- Blows argon over a laser weld from the end of a jointed hose that the operator bends by hand.
- The hose ends in an M8 x 1 inside thread, 11 mm deep, in a face 14 mm across. Its bore is 5 mm.
- That face stands about 38 mm from the weld. The operator watches through a microscope from above, so little may stand close to the weld.
- Flow 6 to 15 l/min. If the outlet is blocked, 3.8 bar stand inside.
- Spatter and reflected laser light hit the tip.
- Changed by hand, without tools. 40 a year, plus spares.

Gas should cover the weld without blowing the melt away, so the bore comes first. At 4 mm, 15 l/min leave at 20 m/s; a 2 mm bore would make it 80 m/s. The bore runs straight through and is easy to clear of spatter.

Brass suits the tip: it carries heat away, and it turns quickly from bar in one clamping. Plastic would melt there.

The nozzle stands 30 mm out of the hose. Its first 8 mm are a 14 mm cylinder, matching the hose's face and giving fingers a grip. From there it tapers to 6 mm at the mouth, which leaves a 1 mm wall and keeps the view open.

The M8 x 1 thread reaches 10 mm in, 1 mm short of the hose's thread. A relief 2 mm wide and 6.4 mm across lets the shoulder close against the face. The wall there is 1.2 mm, ample for 3.8 bar.

CAD program (build123d, mm):

```python
"""Gas nozzle."""

from build123d import *

NOZZLE_L = 30


def outline(points):
    with BuildSketch() as shape:
        with BuildLine():
            Polyline(*points, close=True)
        make_face()
    return shape.sketch


def turned(profile, axis=Axis.Z):
    """Revolves a list of (radius, height)."""
    revolve((Plane.XZ if axis == Axis.Z else Plane.XY) * outline(profile), axis)


NOZZLE_M, NOZZLE_THREAD, NOZZLE_RELIEF = (8, 1), 10, (6.4, 2)
NOZZLE_PROFILE = [(2, NOZZLE_L), (3, NOZZLE_L), (7, 8), (7, 0), (NOZZLE_RELIEF[0] / 2, 0), (NOZZLE_RELIEF[0] / 2, -NOZZLE_RELIEF[1]), (NOZZLE_M[0] / 2, -NOZZLE_RELIEF[1]),
                  (NOZZLE_M[0] / 2, 0.7 - NOZZLE_THREAD), (3.3, -NOZZLE_THREAD), (2, -NOZZLE_THREAD)]

with BuildPart() as nozzle:
    turned(NOZZLE_PROFILE)

result = nozzle.part
```
